- Closes the top of a front corner post in a dicing saw's lower frame, and holds down the upper frame that is bolted on there.
- Post: mild-steel square tube, 50.8 outside, corners 5, wall 3, open at the top. It is part of a welded frame and is cut to length to suit.
- Upper frame: a rail 25.4 wide lies on this part, flush with the post's outer side; the end of a cross tie lies beside it. One M8 × 12 screw comes down through the rail's 2 mm wall, 12.7 outward from the post's axis. The left and right posts mirror each other.
- Load: a quarter of about 100 kg, so 250 N down. A 300 N push, 795 above the joint, adds 300 × 795 / 575 / 2 = 210 N up or down.
- Dry room, 20 to 25 °C.
- 400 a year.

The screw needs thread, and the post has none to offer: it is open at the top, and even its 3 mm wall would give M8 only 3 / 1.25 = 2.4 turns. A plate 9.53 thick gives 7.6 turns. The screw reaches 10 below the rail's wall, so it uses them all.

The plate is laser-cut from S235, which welds to the post, then tapped and powder-coated with the frame. Its outline repeats the tube's, 50.8 square with corners of 5, so it stays flush with the post's outer side as the rail does.

Two M8 holes lie 12.7 to either side of the middle. Each post uses only the outer one. A piece with one hole would also fit left and right, turned half round, but the second hole saves it from being welded on with its only hole inward. The holes' edges stay 5.7 inside the tube's wall, so the screw's tip has room below.

The part in CadQuery (millimetres):

```python
"""Front cap."""

import cadquery as cq

SIDES = (-1, 1)
TUBE = 50.8
TUBE_CORNER = 5
SLIM = 25.4
CAP_T = 9.53
FRAME_X = 300
POST_X, UPRIGHT_X = FRAME_X - TUBE / 2, FRAME_X - SLIM / 2

result = (
    cq.Workplane("XY")
    .rect(TUBE, TUBE)
    .extrude(CAP_T)
    .edges("|Z")
    .fillet(TUBE_CORNER)
    .faces(">Z")
    .workplane(origin=(0, 0, CAP_T))
    .pushPoints([(s * (UPRIGHT_X - POST_X), 0) for s in SIDES])
    .hole(8)
)
```
